This is the moving core of a small hydrogen valve at 0.1 bar. Pushed from outside it lets gas through; released, it shuts. Depths are inward from the valve seat.

- The seat is the inner end of a 3 mm hole, 2.8 mm long, through which the stem reaches outside.
- A rubber sleeve, 4 mm outside, 2.4 mm bore and 2.4 mm long, seals on the seat. It must travel with the stem, not leak along it, and be squeezed to 2.15 mm when shut.
- The chamber is 4.7 mm across. A shoulder at 4.85 mm ends the travel, which must be 1.5 mm. Gas comes through the shoulder's bore, up to 3.3 mm across, and a groove across the shoulder, 4.6 mm long and 1.4 mm wide, lets it past a head that rests there.
- A coil spring, 2.8 mm outside and at least 2.1 mm inside, pushes it shut.
- The outer end must stand 6.85 mm outward of the seat when shut. A filling plug presses it, or a glued-on button with a bore 2.9 mm across, 2.3 mm across its flats and 2.05 mm deep.
- Loads: 50 N inward, and 20 N sideways up to 6.6 mm outside the hole.
- 4,000 a year.

The sideways knock decides the material: 20 N × 6.6 mm on a section modulus of about 1.8 mm³ is 73 MPa. Glass-filled PBT takes that and moulds cleanly at this size.

The stem is 2.8 mm thick, so the sleeve stretches by 17% and seals on it by its own grip. A head 4.2 mm across carries the sleeve. It is 1.2 mm thick, which leaves 4.85 − 2.15 − 1.2 = 1.5 mm to the shoulder. There it takes the 50 N, so the spring does not.

Gas needs a way out through the 3 mm hole. Two flats, 2.2 mm apart, start 2.5 mm from the head, just beyond the sleeve, which therefore sits on a full round. They also fit the button.

A 1.7 mm tail centres the spring. The stem is moulded lying down with its flats facing the two mould halves. The parting line then runs along the round under the sleeve and across the head's face, where a ridge would open a leak, so flash and mismatch there must stay within 0.02 mm.

The part in build123d (millimetres):

```python
"""Valve stem. z = 0 is the head's face that carries the sleeve, 2.15 mm inward of the seat when shut; +z points outward."""

from build123d import *

STEM_D, STEM_FLATS, STEM_L = 2.8, 2.2, 9
HEAD_D, HEAD_T, TAIL_D, TAIL_L = 4.2, 1.2, 1.7, 2.2
SEAL_T = 2.4
ON_BASE = (Align.CENTER, Align.CENTER, Align.MIN)


def profile(corners, plane=Plane.XZ):
    """A closed outline through corners (u, v) or (u, v, radius)."""
    with BuildSketch(plane) as sketch:
        with BuildLine():
            Polyline(*[corner[:2] for corner in corners], close=True)
        make_face()
        for u, v, radius in (corner for corner in corners if len(corner) == 3):
            fillet(sketch.vertices().sort_by_distance((u, v, 0))[0], radius)
    return sketch.sketch


with BuildPart() as stem:
    section = [(0, STEM_L), (STEM_D / 2 - 0.3, STEM_L), (STEM_D / 2, STEM_L - 0.3), (STEM_D / 2, 0), (HEAD_D / 2, 0), (HEAD_D / 2, -HEAD_T), (TAIL_D / 2, -HEAD_T), (TAIL_D / 2 - 0.1, -HEAD_T - TAIL_L), (0, -HEAD_T - TAIL_L)]
    revolve(profile(section), Axis.Z)
    with Locations((0, 0, SEAL_T + 0.1)), GridLocations(0, STEM_FLATS + STEM_D, 1, 2):  # gas passes the seat along these flats
        Box(2 * STEM_D, STEM_D, STEM_L, align=ON_BASE, mode=Mode.SUBTRACT)

result = stem.part
```
